- Keeps spatter out of the gap between a welding torch and its breakaway mount, and covers a small plug there.
- Datum: the mount's rear face, on the torch axis.
- Mount case: 73 mm across, from 0 to 53 mm, then bevelled down to the nose at 57 mm. Behind it, a part that doesn't turn ends at -7 mm, and the screw heads on it at -4 mm.
- Mount nose: 59 mm across, up to 90 mm.
- Torch sleeve: 63 mm across from 90 to 127 mm, then tapering to 49 mm at 144.5 mm. A hand nut starts at 145 mm.
- In a knock the torch tips up to 10° any way against the mount's springs, at 20 N m. The cover must follow and hardly add to that, and then spring back.
- Hot spatter; live metal inside the sleeve.
- Fitters pull it off to reach the plug.
- 800 a year.

It must fold at a knock, shed spatter and insulate, which is work for silicone. At 800 a year a mould is justified.

The boot is one open sleeve, 147.5 mm long, that follows what it covers: 73 mm over the case, a cone down to 63 mm, a straight length on the torch sleeve, and the taper to 49 mm. The cone bridges the mount's thinner nose without touching it, and that free length is what folds when the torch tips.

The bore is 0.2 mm per side under size, so it grips by itself. The wall is 2.7 mm. The two straight lengths give band clips a flat seat, one on the case and one on the torch sleeve.

It starts 4 mm short of the part that doesn't turn, and 1 mm short of the screw heads on it. The bore only narrows toward the front, so the core has no undercut, and air blows the soft part off it.

The part in build123d (millimetres):

```python
"""Torch boot. z runs forward along the torch axis; the mount's rear face is at z = 95."""

from build123d import *

PLAN = Plane.XY


def moved(plane, spot, height=0):
    return Plane(plane.from_local_coords((*spot, height)), plane.x_dir, plane.z_dir)


SLEEVE_END = 240
SENSOR_D = 73
SENSOR_CASE = 150
SLEEVE_D, SLEEVE_TAPER, SLEEVE_TIP, BOOT_REAR, BOOT_WALL = 63, 222, 49, 92, 2.5
BOOT_GRIP = 0.2
FRONT_STRAP = (203, 18)


def revolved(plane, points, spot=(0, 0)):
    """A solid of revolution about the plane's normal, through (diameter, height)."""
    with BuildPart() as body:
        with BuildSketch(Plane.XZ):
            with BuildLine():
                Polyline([(d / 2, h) for d, h in points], close=True)
            make_face()
        revolve(axis=Axis.Z)
    return moved(plane, spot) * body.part


def cut(*solids):
    add(list(solids), mode=Mode.SUBTRACT)


def boot_body(wall):
    """What the boot covers, with this wall round it."""
    steps = [(SENSOR_D, BOOT_REAR), (SENSOR_D, SENSOR_CASE), (SLEEVE_D, FRONT_STRAP[0] - 2), (SLEEVE_D, SLEEVE_TAPER), (SLEEVE_TIP, SLEEVE_END - 0.5)]
    return revolved(PLAN, [(0, BOOT_REAR), *[(d + 2 * wall, z) for d, z in steps], (0, steps[-1][1])])


with BuildPart() as boot:
    add(boot_body(BOOT_WALL))
    cut(boot_body(-BOOT_GRIP))

result = boot.part
```
